Four live copper bars arch over a steel rail in a switch panel. An insulating clamp holds them together near the top, and three M8 steel rods tie it to the rail. This part keeps the clamp at its height on each rod.

- The rail's upper face and the clamp's underside are 126.5 mm apart; the clamp is 25 mm deep.
- The rod runs through and is earthed by the rail.
- Each rod stands midway between two bars, whose edges lie 20 mm to either side of its axis. Their legs pass 47.5 mm in front of the axis and 72.5 mm behind it.
- Load: the lasting pull of the tightened rod. In a short circuit the bars push each other apart sideways, but the clamp joins them and takes those forces within itself.
- Air at 55 °C, with warmer bars close by. 400 V.
- 600 pieces a year.

This is a compression piece round an earthed rod that stands among live bars. It should insulate, and it must not shorten with time, or the clamp would work loose.

I use filament-wound glass-fibre tube. It insulates, and under steady load near warm copper it creeps far less than a plain thermoplastic. The tube is bought by the length and only sawn, so no tool is needed.

- Length 126.5 mm, the distance from rail to clamp. A wrong length would pull on the bars' bolted joints when the rod is tightened.
- Bore 9 mm, which leaves 0.5 mm round the M8 rod.
- Outside 20 mm. The end lies wholly under the 25 mm clamp, and 10 mm remains to the plane of each bar's edge.

The wall is 5.5 mm thick and covers the rod all the way from rail to clamp. The end face of π/4 × (20² - 9²) = 250 mm² spreads the rod's pull on the clamp.

CAD program (CadQuery, mm):

```python
"""Load spacer."""

import cadquery as cq

BAR_T = 10
ARCH_Z = 210
SLEEVE_T = 0.5
CLAMP = (496, 25, 18)
CLAMP_NOTCH = 5
CLAMP_OUT = CLAMP[2] + BAR_T / 2 + SLEEVE_T - CLAMP_NOTCH  # from the bar's middle to the clamp's back
TUBE_D = 20
ANGLE_GAUGE = 25
MOUNT_RISE = 40
CLEAR = {3: 3.4, 4: 4.5, 5: 5.5, 6: 6.6, 8: 9, 10: 11, 12: 13.5}

outer = TUBE_D
inner = CLEAR[8]
length = ARCH_Z - CLAMP_OUT - MOUNT_RISE - ANGLE_GAUGE

result = cq.Workplane("XY").circle(outer / 2).circle(inner / 2).extrude(length)
```
